- Carries an 85 kg load along two rails inside a covered channel. The load may sit 150 mm off centre.
- Datum: carriage middle, and z from the channel's underside.
- Four guide blocks, 48 mm wide, tops at z = 65, centred at x = ±63, y = ±70. Each has M6 threads on 35 × 35 mm.
- Load plate at z = 145 or lower: M8 at y = ±105.5, x = ±55 and ±105, with 8 mm dowels at x = 0.
- It reaches the load through side openings between the wall, up to y = 109 and z = 69, and the roof's edge at y = 95, z = 95. Between the edges the roof rises to z = 116.5, and the load plate passes over it.
- Belt anchor underneath, top at z = 85, 52 mm wide: M5 at (±38, ±21), 5 mm dowels at (0, ±21). Thrust is 1,100 N. Its clamps, 55 × 55.6 mm at x = ±82.5, are fitted from above.
- Switch flag: two M3, 22 mm apart, at z = 79 on the side.
- 800 a year.

The section is constant along the travel, and 800 pieces use 184 m of profile, so it is extruded in 6063 and milled only where it mates.

Wings 15 mm thick pass 2 mm above the wall and 3 mm outside the roof's edge, then rise to z = 130. The deck over the blocks is 18 mm thick, so the M6 heads sink flush.

Bays in the roof open both belt ends to a key from above. They leave 94 mm of 8 mm roof joining the two halves. With the load 150 mm off centre, one wing carries 1,010 N at 35.5 mm from its rail, or 36 N m. Net of holes that is at most 43 MPa in the roof, even if the blocks resist no tilt.

Blocks on one side locate against a rib. The other rib is relieved 0.3 mm, so those blocks settle on their own rail before they are tightened. Each wing has a shallow pocket for the flag.

CAD program (CadQuery, mm):

```python
"""Carriage."""

import math
import cadquery as cq

RAIL_Y = 70
SEAT_Z = 32
BLOCK_W = 48
BLOCK_H = 33
BLOCK_HOLES = 35
BLOCK_X = 63
BLOCK_TOP = SEAT_Z + BLOCK_H
CARRIAGE_L, WING_IN, WING_OUT, WING_TOP, WING_FOOT = 230, 98, 113, 130, 71
DECK_Z, ROOF_Z, TUNNEL_Z, TUNNEL_Y, DATUM_Z = 83, 93, 85, 28, 61
DATUM_RELIEF = 0.3  # the near blocks lie against their rib, the far ones are free of theirs
WING_Y, WING_HOLE_X = (WING_IN + WING_OUT) / 2, (-105, -55, 55, 105)
POCKET_L, POCKET_DEPTH, POCKET_TOP, POCKET_R, FLAG_PITCH, FLAG_Z = 50, 4.5, 86, 3.5, 22, 79
BAY_X, BAY_R = 47, 6.5
ANCHOR_SCREW_X = 38
ANCHOR_ROW = 21
PITCH = {3: 0.5, 4: 0.7, 5: 0.8, 6: 1, 8: 1.25}
CORE = {3: 2.5, 4: 3.3, 5: 4.2, 6: 5, 8: 6.8}
CLEAR = {3: 3.4, 4: 4.5, 5: 5.5, 6: 6.6, 8: 9}
SINK = {4: (8, 4.5), 5: (9.5, 5.5), 6: (11, 6.5)}  # counterbores for ISO 4762
DRILL_POINT = 118
MOUTH = 0.3
DOWEL_TIGHT = 4.98
UP = (0, 0, 1)
DOWN = (0, 0, -1)
NEAR = (0, -1, 0)
FAR = (0, 1, 0)
SIDES = (-1, 1)


def tapped(size, depth, face, at, through=False):
    """Threads to depth; a blind one is drilled three pitches deeper."""
    return hole_shapes("tap", at, face, size, depth, CORE[size], 0 if through else depth + 3 * PITCH[size])


def reamed(d, depth, face, at, through=False):
    """Reamed holes with a lead-in."""
    return hole_shapes("ream", at, face, d, depth, round(d - 0.2, 1), 0 if through else depth + 1)


def drilled(d, depth, face, at, sink=None):
    """Through holes; sink is a counterbore's (diameter, depth)."""
    return hole_shapes("drill", at, face, d, depth, sink=sink)


def both(points):
    """Each (x, y, z) on both sides of the middle plane."""
    return [(x, side * y, z) for x, y, z in points for side in SIDES]


def four(a, b):
    return [(i * a, j * b) for i in SIDES for j in SIDES]


def hole_shapes(kind, at, face, d, depth, pilot=0, pilot_depth=0, sink=None):
    """The solids of a row of equal holes, each sunk into its face."""
    r = d / 2
    if sink:
        side = [(sink[0] / 2, 0), (sink[0] / 2, -sink[1]), (r, -sink[1])]
    else:
        side = [(r + MOUTH, 0), (r, -MOUTH)] if kind == "ream" else [(r, 0)]
    side.append((r, -depth))
    if pilot_depth:
        p = pilot / 2
        side += [(p, -depth), (p, -pilot_depth), (0, -pilot_depth - p / math.tan(math.radians(DRILL_POINT / 2)))]
    else:
        side.append((0, -depth))
    shape = cq.Workplane("XZ").polyline([(0, 0), *side]).close().revolve(360, (0, 0, 0), (0, 1, 0)).val()
    places = [cq.Location(cq.Plane(origin=point, normal=face)) for point in at]
    return cq.Compound.makeCompound([shape.moved(place) for place in places])


def drill(body, rows):
    """Cuts rows of holes into the body."""
    for row in rows:
        body = body.cut(row)
    return body


ANCHOR_SCREWS = four(ANCHOR_SCREW_X, ANCHOR_ROW)
CARRIAGE_HOLES = {
    "block screws": drilled(CLEAR[6], DECK_Z - BLOCK_TOP, UP, [(x + i, y + j, DECK_Z) for x, y in four(BLOCK_X, RAIL_Y) for i, j in four(BLOCK_HOLES / 2, BLOCK_HOLES / 2)], SINK[6]),
    "anchor screws": drilled(CLEAR[5], ROOF_Z - TUNNEL_Z, DOWN, [(x, y, TUNNEL_Z) for x, y in ANCHOR_SCREWS]),
    "anchor dowels": reamed(DOWEL_TIGHT, ROOF_Z - TUNNEL_Z, DOWN, both([(0, ANCHOR_ROW, TUNNEL_Z)]), through=True),
    "load threads": tapped(8, 20, UP, both([(x, WING_Y, WING_TOP) for x in WING_HOLE_X])),
    "load dowels": reamed(8, 15, UP, both([(0, WING_Y, WING_TOP)])),
    "near flag threads": tapped(3, 6.5, NEAR, [(side * FLAG_PITCH / 2, POCKET_DEPTH - WING_OUT, FLAG_Z) for side in SIDES]),
    "far flag threads": tapped(3, 6.5, FAR, [(side * FLAG_PITCH / 2, WING_OUT - POCKET_DEPTH, FLAG_Z) for side in SIDES]),
}


def extrusion(corners, length):
    """A bar along X with (y, z) corners; a third number rounds that corner."""
    bar = cq.Workplane("YZ").workplane(offset=-length / 2).polyline([c[:2] for c in corners]).close().extrude(length)
    for radius in sorted({c[2] for c in corners if len(c) > 2}):
        spots = [cq.Vector(0, *c[:2]) for c in corners if c[2:] == (radius,)]
        bar = bar.edges("|X").filter(lambda e: any((e.Center() - s).Length < 1e-3 for s in spots)).fillet(radius)
    return bar


def whole(half):
    """The corners of a symmetric section, from those of its +y half."""
    return half + [(-c[0], *c[1:]) for c in reversed(half)]


def carriage_section():
    """The carriage's profile."""
    datum = RAIL_Y - BLOCK_W / 2
    return whole([
        (TUNNEL_Y, TUNNEL_Z), (TUNNEL_Y, 78, 2), (39, 72, 2), (39, DATUM_Z, 1), (datum, DATUM_Z), (datum, BLOCK_TOP), (95, BLOCK_TOP),
        (101, WING_FOOT, 1), (WING_OUT, WING_FOOT), (WING_OUT, WING_TOP), (WING_IN, WING_TOP), (WING_IN, DECK_Z, 2), (44, DECK_Z, 2), (32, ROOF_Z, 2),
    ])


carriage = extrusion(carriage_section(), CARRIAGE_L)

# a seat for the flag in each wing
pocket = cq.Workplane("XY").box(POCKET_L, POCKET_DEPTH, 2 * (POCKET_TOP - WING_FOOT)).edges("|Y").fillet(POCKET_R)
for side in SIDES:
    carriage = carriage.cut(pocket.translate((0, side * (WING_OUT - POCKET_DEPTH / 2), WING_FOOT)))

relief = cq.Workplane("XY").box(CARRIAGE_L, 2 * DATUM_RELIEF, BLOCK_TOP - DATUM_Z, centered=(True, True, False))
carriage = carriage.cut(relief.translate((0, RAIL_Y - BLOCK_W / 2, DATUM_Z)))

# the bays over the belt's ends
bay = (
    cq.Workplane("XY")
    .box(CARRIAGE_L - 2 * BAY_X, 2 * TUNNEL_Y, ROOF_Z - TUNNEL_Z, centered=(True, True, False))
    .edges("|Z")
    .fillet(BAY_R)
)
for side in SIDES:
    carriage = carriage.cut(bay.translate((side * CARRIAGE_L / 2, 0, TUNNEL_Z)))

result = drill(carriage, CARRIAGE_HOLES.values())
```
